- Takes the turn of a hand-driven shaft to a pump's gearing at half speed. It must let go, in both directions, at about 160 N mm, and catch again by itself.
- Datum: the centre of a cross pin in the shaft; distances run along the shaft, away from the pin.
- Shaft: 5.97 mm. Pin: 2 mm thick, 10 mm long.
- Driven gear: 34 teeth, module 0.7, 20°, on a parallel axis 17.85 mm away, from 1.3 to 6.3 mm.
- Spring: 8.8 mm outside, 6.4 mm inside, its end at 20.8 mm. It pushes toward the pin with 26 N, and 10 N more for each millimetre.
- A 24 mm disc turns on the driven gear's axis, from 19.8 to 23.8 mm.
- Dry, 4 to 50 °C.
- 3,000 a year.

Half speed against 34 teeth means 17 teeth. At 160 N mm each carries 160 / 5.95 = 27 N. On the 4.4 mm of face still in mesh as it slips, with a form factor of 0.3, that is 27 / (4.4 x 0.7 x 0.3) = 29 MPa, which glass-filled PA6 bears.

The gear is its own clutch. A V-notch across its end face, with flanks of 30°, sits on the cross pin. When forced, the gear climbs 0.6 mm against the spring and the pin runs on to the notch again half a turn later. The teeth still overlap by 4.4 mm. Without friction 26 N would hold only 26 x tan 30° x 4 = 60 N mm; friction at pin, teeth and shaft should bring it to about 160, which is to be tested.

A hub joins the teeth to the spring, 20.4 mm overall, and guides the gear as it slides. At 9.6 mm across it passes the disc with 1 mm to spare. Teeth and notch are moulded; the cored bore is drilled and reamed to 6.03 mm.

The model, in CadQuery:

```python
"""Drive gear, along z. The cross pin's centre, the brief's datum, is at z = 10.8; the brief's distances run from there toward -z."""

from math import acos, atan2, cos, degrees, pi, radians, sin, sqrt, tan
import cadquery as cq

RACK_D = 7.94
RACK_FLAT = 0.8
POD_Y = -17
MODULE = 0.7
DRIVE_TEETH = 17
GEAR_TEETH = 34
PINION_TEETH = 18
BACKLASH = 0.06
GEAR_FROM = 4.5
GEAR_W = 5
HUB_D = 9.6
PIN_D = 2
PIN_L = 10
CHEEK_RIGHT = 13
BUSH_BORE = 6
GEAR_BORE = BUSH_BORE + 0.03
PITCH_LINE = MODULE + RACK_FLAT - RACK_D / 2
PINION_Y = PITCH_LINE - MODULE * PINION_TEETH / 2
PINION_Z = sqrt((MODULE * (DRIVE_TEETH + GEAR_TEETH) / 2) ** 2 - (PINION_Y - POD_Y) ** 2)
MESH = degrees(atan2(PINION_Z, PINION_Y - POD_Y))
PIN_AT, NOTCH_SLOPE, CLUTCH_LIFT, HUB_END = CHEEK_RIGHT - 2.2, 30, 0.6, -10
CLUTCH_FACE = PIN_AT - PIN_D / 2 + CLUTCH_LIFT


def polar(r, angle):
    return r * cos(radians(angle)), r * sin(radians(angle))


def gear_outline(teeth, phase, plane, backlash=BACKLASH):
    """Involute teeth of 20 degrees; one points along phase."""
    pitch = MODULE * teeth / 2
    base, root, tip = pitch * cos(radians(20)), pitch - 1.25 * MODULE, pitch + MODULE
    involute = lambda r: tan(acos(base / r)) - acos(base / r)
    half = lambda r: degrees((pi * MODULE / 2 - backlash) / (2 * pitch) + involute(pitch) - involute(r))
    step = 360 / teeth
    gear = plane.moveTo(*polar(root, phase - half(base)))
    for i in range(teeth):
        angle = phase + i * step
        gear = (
            gear.lineTo(*polar(base, angle - half(base)))
            .threePointArc(polar(pitch, angle - half(pitch)), polar(tip, angle - half(tip)))
            .lineTo(*polar(tip, angle))
            .lineTo(*polar(tip, angle + half(tip)))
            .threePointArc(polar(pitch, angle + half(pitch)), polar(base, angle + half(base)))
            .lineTo(*polar(root, angle + half(base)))
            .threePointArc(polar(root, angle + step / 2), polar(root, angle + step - half(base)))
        )
    return gear.close()


apex, rise = PIN_AT - PIN_D / 2 / cos(radians(NOTCH_SLOPE)), 2 * tan(radians(NOTCH_SLOPE))

teeth = gear_outline(
    DRIVE_TEETH, MESH + 180 / DRIVE_TEETH, cq.Workplane("XY").workplane(offset=GEAR_FROM)
).extrude(GEAR_W)

hub = (
    cq.Workplane("XZ")
    .polyline([
        (0, HUB_END),
        (HUB_D / 2, HUB_END),
        (PIN_L / 2, GEAR_FROM),
        (PIN_L / 2, CLUTCH_FACE),
        (0, CLUTCH_FACE),
    ])
    .close()
    .revolve(360, (0, 0, 0), (0, 1, 0))
)

# the cross pin drives in this notch
notch = (
    cq.Workplane("YZ")
    .polyline([(0, apex), (2, apex + rise), (-2, apex + rise)])
    .close()
    .extrude(PIN_L, both=True)
)

bore = (
    cq.Workplane("XY")
    .workplane(offset=HUB_END)
    .circle(GEAR_BORE / 2)
    .extrude(CLUTCH_FACE - HUB_END)
)

result = hub.union(teeth).cut(notch).cut(bore)
```
